- The hinge piece of a spotlight's head: it tilts in a slotted stem, carries the shell and passes the mains leads.
- Datum: z = 0 on the tilt axis (along x), z toward the lamp's front, +y the upper side.
- Stem: slot 8.8 mm wide, ball end of 9.7 mm radius. Tilt runs from straight down to horizontal.
- Washers of 9 mm diameter clamp the hinge at x = ±3.2 with 357 N, round a 2.9 mm pin.
- Shell: back wall from z = 17.5 to 21.5, with a 10.4 mm hole that has flats 9 mm apart. A lock washer and thin M10×1 nut inside reach z = 27.4.
- Leads: a 4.5 mm sleeve arrives on the +y side and must run free at every tilt.
- A hand puts 2 N·m on the neck at each end of travel. Needed: 100,000 a year.

The leads and the pin compete for the same few millimetres, so the piece is die-cast zinc, which is strong in thin sections. It is then drilled, threaded and brushed inside.

The hub is 8.8 mm in diameter and 6.4 mm wide. A round groove, 5.2 mm wide, runs over it with its centre 5.2 mm from the axis. That leaves 1.1 mm of metal above the 3 mm pin hole. The way then slants into the hollow neck, 0.35 mm a side larger than the sleeve, and its edges are rounded by 0.4 mm where it breaks out of hub and neck. The elbow inside the neck needs this too: with a plain mitre, the mains leads would bend by 40° over a sharp inner edge at z = 9. So the way turns there on a 3 mm radius, which rounds that edge by 0.4 mm. The die's two cores meet at the elbow and can't cast this round: an abrasive brush, run in from the tail, takes off the flash and the last 0.06 mm of metal.

The neck is 8.4 mm in diameter and clears the slot by 0.2 mm a side. As a plain tube it would see 2000 / 49.6 = 40 MPa. Where the way breaks out it is weaker: I estimate 140 MPa against a yield of 220, to be tested.

A 14 mm shoulder backs the shell. The 10 mm tail has flats 8.6 mm apart that key it, and ends at z = 28.5, just past the nut.

CAD program (CadQuery, mm):

```python
"""Knuckle."""

import math
import cadquery as cq

DRAFT = 1
PLAY = 0.2  # added all round to the washers' room


def lean(height, angle):
    return height * math.tan(math.radians(angle))


def polar(radius, angle):
    return radius * math.cos(math.radians(angle)), radius * math.sin(math.radians(angle))


WAY_D = 5.2
HUB_R, HUB_W, PIN_HOLE = 4.4, 6.4, 3  # of the knuckle
SEAT_D = 9.3
KNUCKLE_D, GROOVE_R, WAY_SLANT, WAY_EDGE = 8.4, 5.2, 40, 0.4  # the leads lie in a groove over the hub and slant into the neck
ELBOW_Z = GROOVE_R / math.sin(math.radians(WAY_SLANT))
SHOULDER_D, SHOULDER_T = 14, 2
TAIL_D = 10
TAIL_FLATS = 8.6
TAIL_END = 28.5
DOME_R = 25.5
DOME_Z = 42
APEX_Z = DOME_Z - math.sqrt(DOME_R**2 - (SHOULDER_D / 2) ** 2)


def knuckle_way():
    """Over the hub, down into the neck and out of the tail"""
    way, start, flare = WAY_D / 2, ELBOW_Z + 2, 0.4
    mouth = way + lean(TAIL_END - start, DRAFT)
    bend = way + WAY_EDGE  # the elbow's radius, which rounds its inner edge by WAY_EDGE; brushed after casting
    bend_z = ELBOW_Z + lean(bend, WAY_SLANT / 2)
    (mid_y, mid_z), (end_y, end_z) = polar(bend, WAY_SLANT / 2), polar(bend, WAY_SLANT)
    path = (
        cq.Workplane("YZ")
        .moveTo(0, start)
        .lineTo(0, bend_z)
        .threePointArc((bend - mid_y, bend_z - mid_z), (bend - end_y, bend_z - end_z))
        .lineTo(*polar(GROOVE_R, WAY_SLANT))
        .threePointArc(polar(GROOVE_R, WAY_SLANT / 2), (GROOVE_R, 0))
        .lineTo(GROOVE_R, -2 * HUB_R)
        .wire()
    )
    groove = cq.Workplane("XY", origin=(0, 0, start)).circle(way).sweep(path, transition="right")
    dx, dz = polar(flare, 135)
    bore = (
        cq.Workplane("XZ")
        .moveTo(mouth + flare, TAIL_END)
        .lineTo(0, TAIL_END)
        .lineTo(0, start)
        .lineTo(way, start)
        .lineTo(mouth, TAIL_END - flare)
        .threePointArc((mouth + flare + dx, TAIL_END - flare + dz), (mouth + flare, TAIL_END))
        .close()
        .revolve(360, (0, 0, 0), (0, 1, 0))
    )
    return groove.union(bore)


def on_hub_rim(edge):
    """Where the way breaks through the round of the hub"""
    middle = edge.positionAt(0.5)
    return (
        edge.geomType() != "LINE"
        and abs(middle.x) < HUB_W / 2 - 0.1
        and math.hypot(middle.y, middle.z) > HUB_R - 0.01
    )


def on_neck_rim(edge):
    """Where the way breaks through the side of the neck"""
    middle = edge.positionAt(0.5)
    return (
        edge.geomType() != "LINE"
        and 0.1 < middle.z < ELBOW_Z
        and abs(math.hypot(middle.x, middle.y) - KNUCKLE_D / 2) < 0.01
    )


neck, tail, back, way = KNUCKLE_D / 2, TAIL_D / 2, APEX_Z - SHOULDER_T, knuckle_way()

hub = cq.Workplane("YZ").cylinder(HUB_W, HUB_R).cut(way)
hub = hub.edges().filter(on_hub_rim).fillet(WAY_EDGE)

# tail
knuckle = (
    cq.Workplane("XZ")
    .polyline([(0, APEX_Z), (tail, APEX_Z), (tail, TAIL_END - 0.6), (tail - 0.6, TAIL_END), (0, TAIL_END)])
    .close()
    .revolve(360, (0, 0, 0), (0, 1, 0))
    .intersect(cq.Workplane("XY").rect(TAIL_FLATS, 2 * TAIL_D).extrude(TAIL_END))
)

# neck and shoulder
shoulder = (
    cq.Workplane(cq.Plane(origin=(0, 0, 0), xDir=(0, -1, 0), normal=(-1, 0, 0)))
    .polyline([
        (0, 0),
        (neck, 0),
        (neck, back - 1),
        (neck + 1, back),
        (SHOULDER_D / 2, back),
        (SHOULDER_D / 2, APEX_Z),
        (0, APEX_Z),
    ])
    .close()
    .revolve(360, (0, 0, 0), (0, 1, 0))
)
knuckle = knuckle.union(shoulder).cut(way)
knuckle = knuckle.edges().filter(on_neck_rim).fillet(WAY_EDGE)

# room for the washers
for side in (1, -1):
    room = cq.Workplane("YZ", origin=(side * HUB_W / 2, 0, 0)).circle(SEAT_D / 2 + PLAY).extrude(side * neck)
    knuckle = knuckle.cut(room)

knuckle = knuckle.union(hub).cut(cq.Workplane("YZ").cylinder(2 * HUB_W, PIN_HOLE / 2))

result = knuckle
```
